- Job: hold the plastic end panel of a delivery vehicle on the round steel tubes behind it. Four brackets share one panel.
- Panel side: bonded to the inner face, which must not show a screw. About 1,000 mm² of bond is wanted.
- Tube side: one 4.2 mm tapping screw into the side of a 34 mm tube. The screw's axis is 69 mm behind the panel's inner face.
- Load: 50 N in any direction at the panel.
- Movement: between winter and summer the panel shifts up to 1.2 mm sideways, along the screw's axis. The bond must survive that.
- Surroundings: spray and salt behind the bumper.
- Quantity: two ends to a vehicle, 1,600 a year.

An angle gives both faces at once: a foot for the glue and a leg for the screw. It is sawn in 30 mm lengths from an extruded 6063-T6 angle, 3 mm thick, so the only other work is one 4.6 mm hole in a jig. Bare aluminium stands the spray.

The foot is 36 mm wide: 30 x 36 = 1,080 mm² of bond. The leg is 84 mm long and lies against the tube's side, with 15 mm left beyond the screw.

The long leg is also the spring that the bond needs. Over some 66 mm of free length, 3 mm thickness gives way by 1.2 mm at about 60 N, with 87 MPa in the leg. A leg twice as thick would push eight times as hard on the glue. The panel's own 50 N sideways makes 73 MPa.

The part in FreeCAD (millimetres):

```python
"""Panel bracket."""

import FreeCAD as App
import Part
from FreeCAD import Vector

SKIN = 3
PANEL_WALL = 3.2
HORN_DEPTH = 72
TAPPING_CLEAR = 4.6

BRACKET_W, BRACKET_LEGS = 30, (36, 84)


def make_panel_bracket():
    """Angle bonded inside the end panel and screwed to a horn, one of the round tubes behind it"""
    x = -BRACKET_W / 2
    profile = Part.makePolygon([
        Vector(x, SKIN, -BRACKET_LEGS[1]),
        Vector(x, SKIN, 0),
        Vector(x, SKIN - BRACKET_LEGS[0], 0),
        Vector(x, SKIN - BRACKET_LEGS[0], -SKIN),
        Vector(x, 0, -SKIN),
        Vector(x, 0, -BRACKET_LEGS[1]),
        Vector(x, SKIN, -BRACKET_LEGS[1]),
    ])
    angle = Part.Face(profile).extrude(Vector(BRACKET_W, 0, 0))
    hole = Part.makeCylinder(TAPPING_CLEAR / 2, SKIN + 2, Vector(0, -1, PANEL_WALL - HORN_DEPTH), Vector(0, 1, 0))
    return angle.cut(hole)


result = make_panel_bracket()
Part.show(result)
```
